Each slot of a motor's stator needs its mouth closed after winding, so that no 1.25 mm wire can slip out into the rotor's gap or touch the tooth tips.

Radii count from the motor's axis. The mouth is 3 mm wide. Behind it the tooth tips' underside lies at radius 59, where the slot is 7.9 wide; its sides open outward at 15 degrees in all. A 0.5 mm liner covers both sides from radius 59.1 outward and stands 3 mm out of each end of the 260 mm stack. The piece slides in lengthwise over the finished coil, and resin then fixes everything.

The winding runs at about 127 °C on a 750 V supply. There are 24 slots in a motor, so 72,000 pieces a year.

A flat strip would cover the mouth but leave an open seam beside each liner edge. A U closes it: the back lies under the tooth tips and the legs run 3.5 mm outward inside the liner, lapping it by 3.4 mm.

The section never changes, so it is PET profile cut to length. Its wall is 0.5 mm, the thinnest such profile is drawn in, because every tenth takes room from copper. The back is 6.9 mm across, which covers the 3 mm mouth by 1.9 on each side. The legs follow the slot's taper, and outer corners of 1 mm help it slide in.

At 266 mm it ends flush with the liner, 3 mm beyond the stack, so the insulation continues past the steel's edge. PET is near its lasting limit at 127 °C. Resin holds the piece in place, but the grade needs an ageing test.

The model, in CadQuery:

```python
"""Slot wedge."""

import math
import cadquery as cq

STACK_L = 260
SLOTS = 24
TOOTH_W = 7.6
SLOT_TOP = 59
LINER_T, LINER_CUFF = 0.5, 3  # the thinnest wall of a drawn profile
WEDGE_T, WEDGE_R, WEDGE_LEG = 0.5, 1, 3.5  # a U under the tooth tips, whose legs lap the liner's from inside
SLOT_PITCH = 360 / SLOTS


def tan(degrees):
    return math.tan(math.radians(degrees))


def slot_half(x, inset=0):
    """Half a slot's width at x; the teeth have parallel sides."""
    return x * tan(SLOT_PITCH / 2) - (TOOTH_W / 2 + inset) / math.cos(math.radians(SLOT_PITCH / 2))


def wedge_room(tip, inset):
    """From the wedge's back to x = tip; inset counts from its outside."""
    back, side, r = SLOT_TOP + inset, LINER_T + inset, WEDGE_R - inset
    length = STACK_L + 2 * LINER_CUFF
    return (
        cq.Workplane("XY")
        .workplane(offset=-length / 2)
        .polyline([
            (back, -slot_half(back, side)),
            (tip, -slot_half(tip, side)),
            (tip, slot_half(tip, side)),
            (back, slot_half(back, side)),
        ])
        .close()
        .extrude(length)
        .edges("|Z")
        .edges("<X")
        .fillet(r)
    )


wedge = wedge_room(SLOT_TOP + WEDGE_LEG, 0).cut(wedge_room(SLOT_TOP + WEDGE_LEG + 1, WEDGE_T))

result = wedge
```
